- Keeps eight roller pins in their seats on one face of an omni wheel.
- Datum: the wheel's middle plane, on the axle. The cover meets the disc below it at 7.5 mm.
- Pins: 3 x 30 mm, tangential, 42 mm from the axle, half of each above the joint. Rollers on them are 16 mm across and 22.4 mm long.
- The disc's eight lugs, midway between rollers, reach 48 mm radius. Each has a 1.7 mm pilot hole at 40 mm radius, 6.5 mm deep, for a 2.2 x 9.5 mm tapping screw with a head 4.2 mm wide and 1.8 mm high.
- A 48 mm hub flange must pass through the middle.
- A 2 mm hex key passes over the lugs, centred 14 mm from the datum plane.
- Load: 110 N on one roller, shared with the disc.
- 2,400 a year, indoors.

It mirrors the lugs that it closes: a ring 4 mm thick, from 25 to 48 mm radius, with eight 23 mm windows open to the rim. The 50 mm hole lets the hub's flange through. I mould it in glass-filled nylon, with half-round seats for the pins in its joint face and one degree of draft on the walls, so it leaves a plain two-part mould.

The screws decide the outer face. Heads on the surface would reach 13.3 mm from the middle plane and foul the hex key, whose corners come down to about 12.9 mm. Sinking them 1 mm brings them to 12.3 mm. It also leaves 3 mm of nylon under each head, so a 9.5 mm screw uses exactly the 6.5 mm of its pilot hole. The recess is 4.6 mm wide and the through hole 2.4 mm.

The model, in build123d:

```python
"""Wheel cover. Outer half of a row: it shuts the roller pins in."""

import math
from build123d import *

CLEAR = {2.2: 2.4, 3: 3.4, 4: 4.5, 5: 5.5}
WHEEL_R = 50
ROLLERS = 8  # in each row
ROLLER_STEP = 360 / ROLLERS
ROW_Z = 7.5
ROLLER_D = 16
ROLLER_OUT = WHEEL_R - ROLLER_D / 2
PIN_D, PIN_L = 3, 30
LUG_R = 48
RING_T = 4
DISH_R = 25
WINDOW_IN, WINDOW_W = 33, 23
LUG_SCREW_R = 40
LUG_SINK_D = 4.6
LUG_SINK = 1
DRAFT, WHEEL_FILLET = 1, 1.2


def lean(height):
    return height * math.tan(math.radians(DRAFT))


def lug_wheel(profile, way, rounded):
    """A revolved body with a window for each roller, widest at the rollers' plane; way: the side of that plane on which it lies."""
    with BuildPart() as body:
        with BuildSketch(Plane.XZ) as section:
            Polygon(*profile, align=None)
            fillet([v for v in section.vertices() if any(math.dist((v.X, v.Y), profile[k]) < 0.01 for k in rounded)], WHEEL_FILLET)
        revolve(axis=Axis.Z, mode=Mode.ADD)
        with BuildSketch(Plane.XY.offset(ROW_Z)):
            with PolarLocations(WINDOW_IN, ROLLERS, ROLLER_STEP / 2):
                RectangleRounded(WINDOW_W, WINDOW_W, 2, align=(Align.MIN, Align.CENTER))
        extrude(amount=way * (RING_T + 0.2), taper=-DRAFT, mode=Mode.SUBTRACT)
    return body.part


def pin_seats():
    with BuildPart() as seats:
        with Locations((0, 0, ROW_Z)):
            with PolarLocations(ROLLER_OUT, ROLLERS, ROLLER_STEP / 2):
                Cylinder(PIN_D / 2, PIN_L + 0.4, rotation=(90, 0, 0))
    return seats.part


def wheel_cover_blank():
    top = ROW_Z + RING_T
    return lug_wheel([(DISH_R, ROW_Z), (LUG_R, ROW_Z), (LUG_R - lean(RING_T), top), (DISH_R + lean(RING_T), top)], 1, (2, 3))


with BuildPart() as cover:
    add(wheel_cover_blank())
    add(pin_seats(), mode=Mode.SUBTRACT)
    with Locations((0, 0, ROW_Z + RING_T)):
        with PolarLocations(LUG_SCREW_R, ROLLERS):
            CounterBoreHole(CLEAR[2.2] / 2, LUG_SINK_D / 2, LUG_SINK)

result = cover.part
```
